Joins a laser distance sensor to the pedestal that pans it, on a surveying robot. Datum: the pan axis; x along the beam (mm).

- Pedestal below: 49 across, flat top, with a 16 mm centring spigot 3 high. Four M3 screws on a 25 circle pass down through it into the actuator.
- Sensor above: 140 × 78 × 48, 0.35 kg, flat underside. It is held from above by its 3 mm flange, with M4 screws at x = -35 and 55, y = ±33.
- The sensor's underside covers the pedestal screws and must lie flat.
- It pans at up to 60 rpm, half a turn each way; this part must come back to the same place on the pan axis after removal.
- Building dust, no washing.
- Ten needed each year.

Two screw patterns that don't overlap, one going down and one coming from above, call for a plain adapter plate. I laser-cut it from 5 mm 6061 and then drill, countersink, tap and ream it.

The thickness follows from the screws. The sensor's M4 × 8 screws pass its 3 mm flange and find 5 mm of thread. The M3 heads sink flush within the same 5 mm, so the sensor lies flat over them.

A reamed 16 mm hole fits the pedestal's spigot and puts the plate back on the pan axis each time; screws in clearance holes alone would let it wander. The sensor itself keeps about 0.25 mm of play on its own screws, which also lets it turn by about 0.26° either way, or 4.5 mm for each metre of range, so its offset and its heading must both be measured again once it has been off.

At 136 × 80 mm it supports the whole flange, with at least 5 mm of metal round every tapped hole. Two 32 × 42 mm windows, one on each side of the pedestal, take out 35 g of about 147. They lie far from the axis, where mass costs most in panning, and 10 mm of metal still separates them from the sensor's threads.

The part in build123d (millimetres):

```python
"""Sensor plate."""

import math
from collections import namedtuple
from build123d import *

PITCH = {2: 0.4, 3: 0.5, 4: 0.7, 5: 0.8, 6: 1}
CLEAR = {2: 2.4, 3: 3.4, 4: 4.5, 5: 5.5}
PAN_PCD = 25
PEDESTAL_PILOT = 16
SENSOR_PLATE_L, SENSOR_PLATE_T, SENSOR_SCREWS = 136, 5, [(x, y) for x in (-35, 55) for y in (-33, 33)]
SENSOR_WINDOW, SENSOR_WINDOW_X = (32, 42), 43  # under the sensor
SENSOR_FLANGE = 78
Z = Vector(0, 0, 1)
UP = (Align.CENTER, Align.CENTER, Align.MIN)
CUT = Mode.SUBTRACT
Holes = namedtuple("Holes", "kind d depth way points")  # kind: drill, ream, blind ream, tap, blind tap, sink (d is the screw's), seat (flat bottom)


def polar(r, angle):
    return r * math.cos(math.radians(angle)), r * math.sin(math.radians(angle))


def bolt_circle(pcd, count=4, start=45):
    return [polar(pcd / 2, start + 360 * k / count) for k in range(count)]


def level(points, z):
    return [(x, y, z) for x, y in points]


def run_out(d):
    """How far the core drill goes past a blind thread."""
    return 4 * PITCH[d]


def drill(table):
    """Cuts a table of holes. Threads are plain, at the major diameter."""
    for kind, d, depth, way, points in table:
        with Locations(*[Plane(p, z_dir=way).location for p in points]):
            Cylinder((CLEAR[d] if kind == "sink" else d) / 2, depth, align=UP, mode=CUT)
            if kind == "blind tap":
                Cylinder((d - PITCH[d]) / 2, depth + run_out(d), align=UP, mode=CUT)
            if kind == "blind ream":
                Cylinder(1.9, depth + 1, align=UP, mode=CUT)
            if kind == "sink":
                Cone(1.12 * d, d / 2, 0.62 * d, align=UP, mode=CUT)


def slab(w, l, z0, z1, *points, r=0, mode=Mode.ADD):
    with BuildSketch(Plane.XY.offset(z0)) as outline:
        with Locations(*(points or [(0, 0)])):
            RectangleRounded(w, l, r) if r else Rectangle(w, l)
    extrude(outline.sketch, z1 - z0, dir=Z, mode=mode)


SENSOR_PLATE_HOLES = [Holes("sink", 3, SENSOR_PLATE_T, -Z, level(bolt_circle(PAN_PCD), SENSOR_PLATE_T)), Holes("tap", 4, SENSOR_PLATE_T, -Z, level(SENSOR_SCREWS, SENSOR_PLATE_T)),
                      Holes("ream", PEDESTAL_PILOT, SENSOR_PLATE_T, -Z, [(0, 0, SENSOR_PLATE_T)])]

with BuildPart() as plate:
    slab(SENSOR_PLATE_L, SENSOR_FLANGE + 2, 0, SENSOR_PLATE_T, r=3)
    slab(*SENSOR_WINDOW, 0, SENSOR_PLATE_T, (-SENSOR_WINDOW_X, 0), (SENSOR_WINDOW_X, 0), r=6, mode=CUT)
    drill(SENSOR_PLATE_HOLES)

result = plate.part
```
